- Roof and operator's console of a control cabinet, fitted between two side walls 367 apart.
- Datum: column axis (y = 0, rearward) and the floor. The walls' upper edges run level at 970 from the front to y = 310, to (407, 1056), up to 1222, level to y = 519, and down to (776, 935).
- The cabinet's front is 1.5 mm sheet with its outer face at y = -175. It is bent round into the walls with 16 mm outside radius, and the roof lies inside it.
- The finished cabinet is lowered over a column whose head is 280 square. A cover of 348 x 320 with a foam seal then stands round the column on the roof.
- On the rear slope: a screen with a body of 267 x 183 and M3 screws 276 x 196 apart, and five 22 mm switches that must not turn.
- On the upper level: two 22 mm lamps.
- IP54; 300 a year.

One sheet with four bends makes roof and console without a seam on top where dust and water could enter. It is DC01, 1.5 mm, laser-cut and bent with 2 mm inside radius, then welded to the walls.

The column's head decides the opening: 290 square leaves 5 mm all round while the cabinet comes down. It keeps 38.5 mm of sheet on the left and right and 28.5 mm in front, where the cover's seal lies.

The rear slope is 48° and 385 mm long. The screen's cut-out, 270 x 186, sits in its upper part, with the switches in one row below. Their 22.5 mm holes have a 3.2 mm notch each, which keeps the switches from turning. Clinch nuts M3 in four 4.2 mm holes hold the screen. The front corners are rounded.

CAD program (CadQuery, mm):

```python
"""Cabinet top."""

import cadquery as cq

CLINCH = {3: (4.2, 6.3), 4: (5.4, 7.9)}  # self-clinching nuts: hole and body
COLUMN_FLANGE = 280
SHEET = 1.5
BEND = 2
CABINET_W = 370
CABINET_FRONT = -175
CABINET_BACK = 776
CABINET_EDGE = 16
CABINET_Z, DECK_END, KNEE, CONSOLE_Z, CONSOLE_END, BACK_Z = 970, 310, (407, 1056), 1222, 519, 935
LAMP_X = 130
LAMP_Y = 466
DEVICE_NOTCH = (3.2, 12.85)  # against turning, IEC 60947-5-1
SCREEN, SCREEN_CUT, SCREEN_AT, BUTTON_AT, BUTTON_X = (290, 206), (270, 186), 140, 318, (-120, -55, -5, 45)
SWITCH_X = 115
DEVICE_HOLE = 22.5

INSIDE_X = CABINET_W / 2 - SHEET
ROOF = [(CABINET_FRONT + SHEET, CABINET_Z), (DECK_END, CABINET_Z), KNEE, (KNEE[0], CONSOLE_Z), (CONSOLE_END, CONSOLE_Z), (CABINET_BACK, BACK_Z)]
SLOPE = cq.Plane((0, CONSOLE_END, CONSOLE_Z), (1, 0, 0), (0, CONSOLE_Z - BACK_Z, CABINET_BACK - CONSOLE_END))  # y runs down the console
DEVICES = [(x, BUTTON_AT) for x in (*BUTTON_X, SWITCH_X)]
LAMPS = [(side * LAMP_X, LAMP_Y) for side in (-1, 1)]
SCREEN_SCREWS = [(a * (SCREEN[0] / 2 - 7), SCREEN_AT + b * (SCREEN[1] / 2 - 5)) for a in (-1, 1) for b in (-1, 1)]


def inset(points, d):
    """The line that runs d to the right of the points."""
    ways = [(cq.Vector(*b) - cq.Vector(*a)).normalized() for a, b in zip(points, points[1:])]
    normals = [cq.Vector(w.y, -w.x) for w in ways]
    moved = [cq.Vector(*p) + (a + b) * (d / (1 + a.dot(b))) for p, a, b in zip(points, normals[:1] + normals, normals + normals[-1:])]
    return [(p.x, p.y) for p in moved]


def make_cabinet_top():
    under = inset(ROOF, SHEET)
    top = (
        cq.Workplane("YZ", origin=(-INSIDE_X, 0, 0))
        .polyline(ROOF + under[::-1])
        .close()
        .extrude(2 * INSIDE_X)
    )

    # the first two bends fold up, the last two fold down
    for bends, radius in (
        (ROOF[1:3] + under[3:5], BEND),
        (under[1:3] + ROOF[3:5], BEND + SHEET),
    ):
        for y, z in bends:
            top = top.edges(cq.selectors.NearestToPointSelector((0, y, z))).fillet(radius)
    top = top.edges("|Z").edges("<Y").fillet(CABINET_EDGE - SHEET + 0.5)

    column = (
        cq.Workplane("XY", origin=(0, 0, CABINET_Z))
        .rect(COLUMN_FLANGE + 10, COLUMN_FLANGE + 10)
        .extrude(-SHEET)
        .edges("|Z")
        .fillet(10)
    )
    window = cq.Sketch().push([(0, SCREEN_AT)]).rect(*SCREEN_CUT).reset().vertices().fillet(3).reset()
    screen = cq.Workplane(SLOPE).placeSketch(window).extrude(-SHEET)
    notches = (
        cq.Workplane(SLOPE)
        .pushPoints([(x, y - DEVICE_NOTCH[1] / 2) for x, y in DEVICES])
        .rect(*DEVICE_NOTCH)
        .extrude(-SHEET)
    )
    devices = cq.Workplane(SLOPE).pushPoints(DEVICES).circle(DEVICE_HOLE / 2).extrude(-SHEET)
    lamps = (
        cq.Workplane("XY", origin=(0, 0, CONSOLE_Z))
        .pushPoints(LAMPS)
        .circle(DEVICE_HOLE / 2)
        .extrude(-SHEET)
    )
    screws = cq.Workplane(SLOPE).pushPoints(SCREEN_SCREWS).circle(CLINCH[3][0] / 2).extrude(-SHEET)

    return top.cut(column).cut(screen).cut(notches).cut(devices).cut(lamps).cut(screws)


result = make_cabinet_top()
```
